Crossbars slide along a beam 80 mm high and are held by a spring latch that drops into its top face. This part carries the latch beside the crossbar. It starts from an upright steel cheek 19 mm from the latch's axis. The latch screws into a turned steel boss, whose spigot is 21.8 mm in diameter and 4 mm long under a 26 mm shoulder. The shoulder must sit 52 mm above the beam's middle. A plastic liner on the cheek leaves an opening 45 mm wide that starts 45.5 mm above the beam's middle. Expect a push of 500 N along the beam, and the tab's free end also meets neighbouring parts as a stop. 80 a year.

There are only 6.5 mm between the liner's opening and the boss's shoulder. A flat plate of 6 mm S355 fills that room, clears the beam by 6 mm and is thicker than the 4 mm spigot is long. It is laser cut and welded to the cheek along its full width, on the top face only: the liner leaves just 0.5 mm below the tab, too little for a bead.

A 22 mm hole locates the spigot, so the latch can't be welded on out of place. The tab is 40 mm wide, which leaves 9 mm of steel on each side of the hole and 2.5 mm of air to the liner's opening on each side.

It ends 16 mm beyond the latch's axis. That leaves 5 mm past the hole and 3 mm past the boss's shoulder, so the tab and not the boss meets the neighbour. The two free corners are rounded to 5 mm, and the cut edges are drum-deburred before welding.

CAD program (build123d, mm):

```python
"""Latch tab. The origin is on the latch's axis in the tab's underside, 46 above the beam's middle; x points away from the cheek."""

from functools import cache
from build123d import *

LATCH_SEAT = 22
BAR = 40
CHEEK_T = 6
TAB_L = 35
TAB_W = 40
BAR_LATCH_X = 45
UP = (0, 0, 1)
RIGHT = (1, 0, 0)
BACK = (0, 1, 0)
CUT = Mode.SUBTRACT


def at(x=0, y=0, z=0, up=UP, along=None):
    """A place whose own z points along `up`, and its own x along `along`."""
    return Location(Plane((x, y, z), x_dir=along or (BACK if abs(up[0]) == 1 else RIGHT), z_dir=up))


def outline(points, r=0):
    """A polygon; a point's third number, or else r, rounds that corner."""
    turn = sum(a[0] * b[1] - b[0] * a[1] for a, b in zip(points, [*points[1:], points[0]]))
    with BuildSketch() as sketch:
        Polygon(*[p[:2] for p in (points if turn > 0 else points[::-1])], align=None)
        for p in points:
            if radius := p[2] if len(p) > 2 else r:
                fillet(sketch.vertices().sort_by_distance((*p[:2], 0))[0], radius)
    return sketch.sketch


def rod(way, d, length, *starts, mode=Mode.ADD):
    with Locations(*[at(*start, up=way) for start in starts]):
        Cylinder(d / 2, length, align=(Align.CENTER, Align.CENTER, Align.MIN), mode=mode)


def drill(way, d, depth, *mouths):
    rod(way, d, depth, *mouths, mode=CUT)


def pierce(d, *points):
    """Holes right through, along z."""
    drill(UP, d, 600, *[(x, y, -300) for x, y in points])


@cache
def make_latch_tab():
    root = BAR / 2 + CHEEK_T - BAR_LATCH_X
    with BuildPart() as tab:
        extrude(outline([(root, -TAB_W / 2), (root + TAB_L, -TAB_W / 2, 5), (root + TAB_L, TAB_W / 2, 5), (root, TAB_W / 2)]), amount=CHEEK_T)
        pierce(LATCH_SEAT, (0, 0))
    return tab.part


result = make_latch_tab()
```
